Two of these go into each robot, 600 a year. The piece holds the inner ring of a wrist's crossed roller bearing on its boss, in high vacuum at up to 80 °C. Measure from the bearing's top face. The boss, Ø50 with a Ø34 bore, ends 0.2 mm below that face and can be tapped. The inner ring's face reaches from the boss to Ø55.1; the outer ring starts at Ø55.2, stands back 0.3 mm from the top face out to Ø60.9, and turns. A stub turns in the middle, Ø32 in the boss and Ø32.5 above the bearing's top face, and a hub turns 2.6 mm above the bearing. The hand tries to tip the bearing with 3 N m.

The ring must cover the bearing's inner ring without touching anything that turns. It is a flat washer of 304 sheet, 2 mm thick, 55 mm outside and 34 inside. That leaves 0.75 mm round the stub and 0.6 mm under the hub. The bearing's outer ring starts only 0.1 mm outside the washer's edge, but stands back 0.3 mm there, so a washer slightly off centre still clears it.

Four M2.5 screws on Ø43 go into the boss. Their heads are countersunk, because nothing may stand above the 2 mm. The boss ends 0.2 mm low, so the screws press the ring onto the bearing and not onto the boss.

The tipping moment pulls at one edge with roughly 3/0.05 = 60 N, little for these screws, so thicker sheet is not needed. The blank is laser-cut, then drilled and countersunk in a jig; flat sheet leaves nothing to turn.

CAD program (FreeCAD, mm):

```python
"""Wrist clamp ring."""

import math
import FreeCAD as App
import Part
from FreeCAD import Vector

CLEAR = {2.5: 2.9, 3: 3.4, 4: 4.5, 5: 5.5, 6: 6.6, 8: 9}


def polar(radius, angle):
    return radius * math.cos(math.radians(angle)), radius * math.sin(math.radians(angle))


def circle(diameter, count, start=0):
    """Points evenly spaced on a bolt circle."""
    return [polar(diameter / 2, start + 360 * k / count) for k in range(count)]


WRIST_BORE = 34
WRIST_SHOULDER = 55
WRIST_RING_T = 2
WRIST_RING_BOLTS = circle(43, 4, 45)


def spots(points, z):
    return [Vector(x, y, z) for x, y in points]


def drill(shape, at, diameter, depth):
    return shape.cut([Part.makeCylinder(diameter / 2, depth, p - Vector(0, 0, depth)) for p in at])


def countersink(shape, at, size, depth, head=2.24):
    shape = drill(shape, at, CLEAR[size], depth)
    sink = (head - 1) * size / 2
    return shape.cut([Part.makeCone(size / 2, head * size / 2, sink, p - Vector(0, 0, sink)) for p in at])


def tube(bore, outside, low, high):
    base = Vector(0, 0, low)
    return Part.makeCylinder(outside / 2, high - low, base).cut(Part.makeCylinder(bore / 2, high - low, base))


part = tube(WRIST_BORE, WRIST_SHOULDER, 0, WRIST_RING_T)
part = countersink(part, spots(WRIST_RING_BOLTS, WRIST_RING_T), 2.5, WRIST_RING_T)

result = part.removeSplitter()
Part.show(result)
```
